- Job: the pivot of a swinging end stop on a robot's base. The stop tips 15° to either side when the turning column pushes it.
- Datum: the milled face of the base, which stands upright; the pivot is square to it.
- Base: a blind bore, 40 mm across and 30 mm deep from that face, with solid iron behind it.
- Swinging stop: a steel plate 20 mm thick, about 3.5 kg. Its hole is 40.5 mm wide and 43.5 mm long. It must swing freely and may not come off.
- Load: in a crash the plate shifts in its long hole and rests on the base, so the pivot carries only the plate's weight and the push that tips it.
- The pivot must come out with hand tools after a crash, when the plate is changed.
- Dusty hall; 1,500 a year.

The crash load goes past this pin, so it only has to guide the plate and keep it on. It is turned from 42CrMo4 bar in one piece with its head.

The shank is 39.96 mm, a sliding fit in the 40 mm bore, and 51 mm long. It bottoms at 30 mm and leaves 21 mm for the 20 mm plate, so tightening can't clamp the plate.

The head is 56 mm across and 8 mm thick. It covers the 43.5 mm hole by over 4 mm at each end, even when the plate has shifted.

One M12 screw through the middle holds the pin to the floor of the bore. Its head sits deep in a 20 mm counterbore, on a seat 25 mm above the pin's end, so nothing stands out and a hexagon key frees the pin.

The part in build123d (millimetres):

```python
"""Stop pin. z = 0 lies on the base's milled face, and z points out of the base; the pin bottoms in its bore, and leaves the swinging stop (TUMBLER) free."""

import math
from dataclasses import dataclass, replace
from types import SimpleNamespace as Sizes
from build123d import *

CHAMFER = 0.5
SLIP = 0.04
METRIC = {3: (0.5, 5.5, 2.5, 3.4, 6.5), 4: (0.7, 7, 3, 4.5, 8), 5: (0.8, 8.5, 4, 5.5, 10), 6: (1, 10, 5, 6.6, 11), 8: (1.25, 13, 6, 9, 15),
          10: (1.5, 16, 8, 11, 18), 12: (1.75, 18, 10, 13.5, 20), 16: (2, 24, 14, 17.5, 26)}


def up(z):
    return Pos(0, 0, z)


CENTRE = ((0, 0),)


@dataclass(frozen=True)
class Screws:
    """Socket screws whose heads bear on the plane `seat`, and which pass through `grip` into the tapped piece."""
    d: int
    length: float
    grip: float
    spots: tuple
    seat: Location

    def on(self, place):
        return replace(self, seat=place * self.seat)


TUMBLER = Sizes(thick=20, play=0.5, slot=3, flank=110, hollow=100, tip=(238, 9, 6), swing=15)  # flank: its length; tip: centre and radius of a corner
STOP_PIN = Sizes(d=40, sunk=30, head=(56, 8), screw=Screws(12, 45, 25, CENTRE, up(-5)))
CUTS = []


def note(kind, what, at=Pos(), spots=CENTRE, **sizes):
    CUTS.append(Sizes(kind=kind, what=what, at=at, spots=spots, **sizes))


def outline(corners):
    """A polygon through (x, y) or (x, y, corner radius)."""
    points, runs = [Vector(c[:2]) for c in corners], []
    for before, at, after, corner in zip(points[-1:] + points, points, points[1:] + points[:1], corners):
        back, on = (before - at).normalized(), (after - at).normalized()
        leg = corner[2] / math.tan(math.radians(back.get_angle(on)) / 2) if len(corner) > 2 else 0
        runs.append((at + back * leg, -back, at + on * leg))
    arcs = [Edge.make_tangent_arc(*run) for run in runs if run[0] != run[2]]
    return Face(Wire(arcs + [Edge.make_line(a[2], b[0]) for a, b in zip(runs, runs[1:] + runs[:1])]))


def turned(outside, inside=(), start=0, edge=CHAMFER):
    """Revolves steps (diameter, length) that follow each other up the z axis, and chamfers every edge."""
    def stairs(steps):
        ends = [start + sum(length for _, length in steps[:k]) for k in range(len(steps) + 1)]
        return [(d / 2, z) for (d, _), *span in zip(steps, ends, ends[1:]) for z in span]

    corners = [Vector(p) for p in stairs(outside) + stairs(inside or [(0, sum(length for _, length in outside))])[::-1]]
    profile = []
    for before, at, after in zip(corners[-1:] + corners, corners, corners[1:] + corners[:1]):
        step = min((at - before).length, (after - at).length)
        size = step if step < 0.6 else min(edge, step / 2.5)
        convex = (at - before).cross(after - at).Z > 0 and at.X > 0
        profile += [at + (other - at).normalized() * size for other in (before, after)] if convex else [at]
    profile = [(p.X, p.Y) for p, following in zip(profile, profile[1:] + profile[:1]) if p != following]
    revolve(Plane.XZ * outline(profile), Axis.Z)
    note("turn", "profile", profile=profile)


pin, (*_, hole, counterbore) = STOP_PIN, METRIC[STOP_PIN.screw.d]
shank = pin.sunk + TUMBLER.thick + 2 * TUMBLER.play
with BuildPart() as part:
    turned([(pin.d - SLIP, shank), pin.head], [(hole, pin.screw.grip), (counterbore, shank + pin.head[1] - pin.screw.grip)], -pin.sunk)

result = part.part
```
